Water can get into a drone's arm at its folding joint. This part stops it inside the outer tube, before it reaches the motor's socket, and anchors the cable there.

- Tube: round, 38 mm bore, aluminium. The part is pushed in from the tip, about 170 mm deep. The tube's mouth has a 0.3 mm chamfer inside.
- The tube has one 3.4 mm hole underneath for a 2.9 × 9.5 mm tapping screw. Water may enter by this hole too.
- The cable's cores pass through a bought gland on the side toward the tip, M16 × 1.5 with 8 mm of thread.
- It must hold against a 50 N tug on the cable, and must not tip in the bore.
- It must come out again for a cable change.
- Keep it within 40 mm of length, and light.
- Surroundings: fertiliser solution, hosing, up to 40 °C.
- Needed: 18,000 a year.

The tube's bore has to be sealed, but the part must still slide 170 mm along it. So it is a spool, 20 mm long and 37.5 mm across, with 0.25 mm of play all round and an O-ring that does the sealing. Lands at both ends keep it square in the bore.

The ring is 33 × 2.5 mm. Its groove leaves 2 mm to the tube, a squeeze of a fifth, and stretches it by 3 % so that it stays put on the way in. The groove lies on the tip side of the screw, so water from the screw's hole stays outside the seal. The rear edge has a 0.6 mm chamfer to lead it in.

That chamfer leads in the spool, not the ring. The ring stands 0.5 mm proud of the bore all round, and the tube's mouth is chamfered by only 0.3 mm, so its edge can cut the ring. I therefore have every spool fitted through a guide, a turned acetal collar that slips over the tube's end and narrows from 40 to 38 mm, at 15° to the axis. The ring is 39 mm across, so it enters the guide freely and is squeezed to size before it meets the tube's edge. It goes in with silicone grease, and the same way again after each cable change, so whoever changes cables needs the guide too.

I mould it in PA6-GF30, with the gland's thread tapped afterwards. A 22 mm hub and a hollow inside the groove keep the walls thin. One boss reaches down to the tube, with a blind 2.3 mm pilot for the screw, which takes the tug.

The model, in CadQuery:

```python
"""Bulkhead. A spool that anchors the arm's cores and keeps water from the hinge off the motor socket. z = 0 is the gland's seat, toward the tip; y is up."""

import math
import cadquery as cq

DRAFT, RIB_DRAFT, LEAD_IN = 1, 0.6, 0.6
OUTER_D, OUTER_WALL = 40, 1
GLAND_DEPTH = 8
BULKHEAD_L = 20
BULKHEAD_WALL = 2
BULKHEAD_PLAY = 0.25
ARM_THREAD = 16
BULKHEAD_CORD = 2.5
BULKHEAD_SQUEEZE = 0.5  # the ring stands so far proud of the bore, and goes in through a tapered guide
BULKHEAD_GROOVE = 3.3
BULKHEAD_SCREW, BULKHEAD_BOSS, BULKHEAD_PILOT, BULKHEAD_PILOT_L = -12.5, 6.5, 2.3, 9.3  # the screw comes from below, inboard of the seal


def tan(degrees):
    return math.tan(math.radians(degrees))


bore, wall, hub = OUTER_D / 2 - OUTER_WALL, BULKHEAD_WALL, ARM_THREAD / 2 + 3
rim, groove, head = bore - BULKHEAD_PLAY, bore - BULKHEAD_CORD + BULKHEAD_SQUEEZE, 2 * wall + BULKHEAD_GROOVE

boss = (
    cq.Workplane("XZ", origin=(0, 1 - hub, BULKHEAD_SCREW))
    .circle(BULKHEAD_BOSS / 2)
    .extrude(bore - hub + 2, taper=DRAFT)
    .intersect(cq.Workplane("XY").circle(bore).extrude(-BULKHEAD_L))  # the boss bears on the tube
)

spool = (
    cq.Workplane("XZ")
    .polyline([
        (0, 0), (rim, 0), (rim, -wall), (groove, -wall), (groove, wall - head), (rim, wall - head), (rim, -head), (hub, -head - 0.3),
        (hub, wall + 0.3 - BULKHEAD_L), (rim, wall - BULKHEAD_L), (rim, LEAD_IN - BULKHEAD_L), (rim - LEAD_IN, -BULKHEAD_L), (0, -BULKHEAD_L),
    ])
    .close()
    .revolve(360, (0, 0, 0), (0, 1, 0))
)
for radius, fillet in [(groove, 0.3), (hub, 1)]:
    spool = spool.edges("%CIRCLE").filter(lambda e: abs(e.radius() - radius) < 0.01).fillet(fillet)

pocket = (
    cq.Workplane("XZ")
    .polyline([(hub, 0), (hub + 0.1, wall - head), (groove - wall - 0.1, wall - head), (groove - wall, 0)])
    .close()
    .revolve(360, (0, 0, 0), (0, 1, 0))
    .faces("<Z")
    .edges()
    .fillet(1)
)

thread = cq.Workplane("XY").circle(ARM_THREAD / 2).extrude(-GLAND_DEPTH)  # M16 x 1.5 gland thread
passage_l = BULKHEAD_L - GLAND_DEPTH
passage = (
    cq.Workplane("XY", origin=(0, 0, -BULKHEAD_L))
    .circle((ARM_THREAD + 0.6) / 2 + passage_l * tan(DRAFT))
    .extrude(passage_l, taper=DRAFT)
)
pilot = (
    cq.Workplane("ZX", origin=(0, -bore, BULKHEAD_SCREW))
    .circle(BULKHEAD_PILOT / 2)
    .extrude(BULKHEAD_PILOT_L, taper=RIB_DRAFT)
)

result = spool.cut(pocket).union(boss).cut(thread).cut(passage).cut(pilot)
```
